- Steers a rover into its wall dock from the left; an equal guide works on the right. Five a year.
- Measure from the dock's back face (called the wall), the dock's centreline and the floor.
- Seat: a straight groove for a 16 mm round, axis 97.5 mm off centre and 20 mm high, square to the wall. It ends 58 mm from the wall. A 3.5 mm wood screw goes in from above, 16 mm from the wall.
- Rover: 164 mm wide over its side plates, 1 kg. Docked, their fronts are 74.5 mm from the wall, and the charging contacts allow 8 mm of sideways play.
- It may arrive 35 mm off centre, pressing on the guide with about 10 N.
- Floor space: 200 mm from the wall, 160 mm from the centreline.

Near the wall the guide must be exact, and at its mouth generous. The first 83 mm are straight, 7.5 mm clear of a centred rover and just past its docked front. Then the tube turns outward by 27 degrees and runs on for 63 mm. The mouth's inner edge is 125 mm off centre, against the rover's 82 mm, so it catches 43 mm of error.

The root is 12 mm too high to rest on the floor. I therefore roll the bend's plane down by 19 degrees, and the tip stands on the floor instead of hanging.

PVC conduit, 16 mm with a 1.5 mm wall, fits the groove and bends warm by hand. The bend radius is 80 mm, five diameters, to avoid a kink.

Ten newtons at the tip, 117 mm from the seat's end, gives 1,170 / 227 = 5 MPa. A 4 mm hole passes the screw through both walls.

The part in CadQuery (millimetres):

```python
"""Left guide tube.

The origin is on the tube's axis at the wall, 97.5 mm left of the dock's centreline
and 20 mm above the floor. The tube runs toward -y, away from the wall; z is up.
"""

from math import asin, cos, degrees, radians, sin
import cadquery as cq

PLANK_T = 15
PLANK_BACK = 146
GROOVE_DEPTH = 3
TUBE_D = 16
TUBE_WALL = 1.5
TUBE_BEND = 27
TUBE_BEND_R = 80
TUBE_ROOT, TUBE_TIP, TUBE_SCREW_Y, TUBE_HOLE_D = 83, 63, 130, 4
TUBE_SPLAY = TUBE_BEND_R * (1 - cos(radians(TUBE_BEND))) + TUBE_TIP * sin(radians(TUBE_BEND))
TUBE_ROLL = degrees(asin((PLANK_T - GROOVE_DEPTH) / TUBE_SPLAY))  # the tip rests on the floor
side = -1


def bend_point(angle):
    """The point on the bend's centreline after turning by angle."""
    a = radians(angle)
    return (TUBE_ROOT + TUBE_BEND_R * sin(a), TUBE_BEND_R * (1 - cos(a)))


outward = cq.Vector(side * cos(radians(TUBE_ROLL)), 0, -sin(radians(TUBE_ROLL)))
flat = cq.Plane(origin=(0, 0, 0), xDir=(0, -1, 0), normal=cq.Vector(0, -1, 0).cross(outward))
path = (
    cq.Workplane(flat)
    .moveTo(0, 0)
    .lineTo(TUBE_ROOT, 0)
    .threePointArc(bend_point(TUBE_BEND / 2), bend_point(TUBE_BEND))
    .polarLine(TUBE_TIP, TUBE_BEND)
)
tube = (
    cq.Workplane("XZ")
    .circle(TUBE_D / 2)
    .circle(TUBE_D / 2 - TUBE_WALL)
    .sweep(path)
)
screw_hole = (
    cq.Workplane("XY", origin=(0, TUBE_SCREW_Y - PLANK_BACK, 0))
    .circle(TUBE_HOLE_D / 2)
    .extrude(TUBE_D, both=True)
)

result = tube.cut(screw_hole)
```
